A satellite receiver on a drone stands on a thin upright rod. The foot fixes that rod to a flat carrier plate beside the hull.

- Rod: 5 mm solid aluminium, upright, entering from above.
- Carrier: 3 mm aluminium plate with a single 4.5 mm hole under the rod's axis. There is access from below.
- Worst load: 25 N sideways, 184 mm above the plate, from any direction.
- The rod must not work loose under rotor vibration.
- A bent mast must come off the plate quickly and be replaced as a whole.
- Rain and daily handling.
- 4,000 a year.

Everything lies on one axis and the load may come from any side, so a round piece turned from 6061 bar is the natural choice. Anodising keeps the weather off.

At the plate, 25 N x 184 mm makes 4.6 N m. One M4 screw from below has to hold that. With a base 18 mm across, the foot tilts about an edge 9 mm from the screw, which pulls with about 510 N. That is well within an M4, which engages 7 mm of thread here.

The rod is bonded into a 5.1 mm bore, 18 mm deep. That is over three diameters, so it is held along its length and not just at the mouth. The neck round it is 11 mm across, which leaves nearly 3 mm of wall.

The foot is 36 mm high, so that the two blind holes don't meet and rain can't run through to the screw. Below the neck it widens in steps to the base. With one screw out, foot and rod come away together.

The model, in FreeCAD:

```python
"""Mast foot."""

import FreeCAD as App
import Part
from FreeCAD import Vector

UP = Vector(0, 0, 1)
DOWN = Vector(0, 0, -1)
M4_CORE = 3.3
MAST_D = 5
FOOT_D, FOOT_H, FOOT_NECK_D, FOOT_SOCKET = 18, 36, 11, 18


def peg(at, along, d, length, end_d=None):
    """A cylinder, or a cone that ends at end_d."""
    if end_d is None:
        return Part.makeCylinder(d / 2, length, at, along)
    return Part.makeCone(d / 2, end_d / 2, length, at, along)


def hole(at, along, d, depth, **thread):
    """A drilled hole, depth to the end of its full diameter; tap and tap_depth give it a thread."""
    return {"at": at, "along": along, "d": d, "depth": depth, **thread}


def drill(piece, holes):
    for h in holes:
        piece = piece.cut(peg(h["at"], h["along"], h["d"], h["depth"]))
        piece = piece.cut(peg(h["at"] + h["along"] * h["depth"], h["along"], h["d"], 0.3 * h["d"], 0))
        if "tap" in h:
            piece = piece.cut(peg(h["at"], h["along"], h["tap"], h["tap_depth"]))
    return piece


def spun(profile):
    """Revolves a closed profile of (diameter, length along the axis)."""
    points = [Vector(d / 2, 0, s) for d, s in profile]
    face = Part.Face(Part.makePolygon(points + points[:1]))
    return face.revolve(Vector(0, 0, 0), UP, 360)


FOOT_PROFILE = [(FOOT_NECK_D - 2, FOOT_H), (FOOT_NECK_D, FOOT_H - 1), (FOOT_NECK_D, 24), (FOOT_D - 3, 20), (FOOT_D - 3, 6), (FOOT_D, 4), (FOOT_D, 0)]
FOOT_HOLES = [hole(Vector(0, 0, FOOT_H), DOWN, MAST_D + 0.1, FOOT_SOCKET), hole(Vector(0, 0, 0), UP, M4_CORE, 12, tap=4, tap_depth=9.5)]
profile = [(0, FOOT_H), *FOOT_PROFILE, (0, 0)]
holes = FOOT_HOLES

piece = spun(profile)
piece = drill(piece, holes)

result = piece.removeSplitter()
Part.show(result)
```
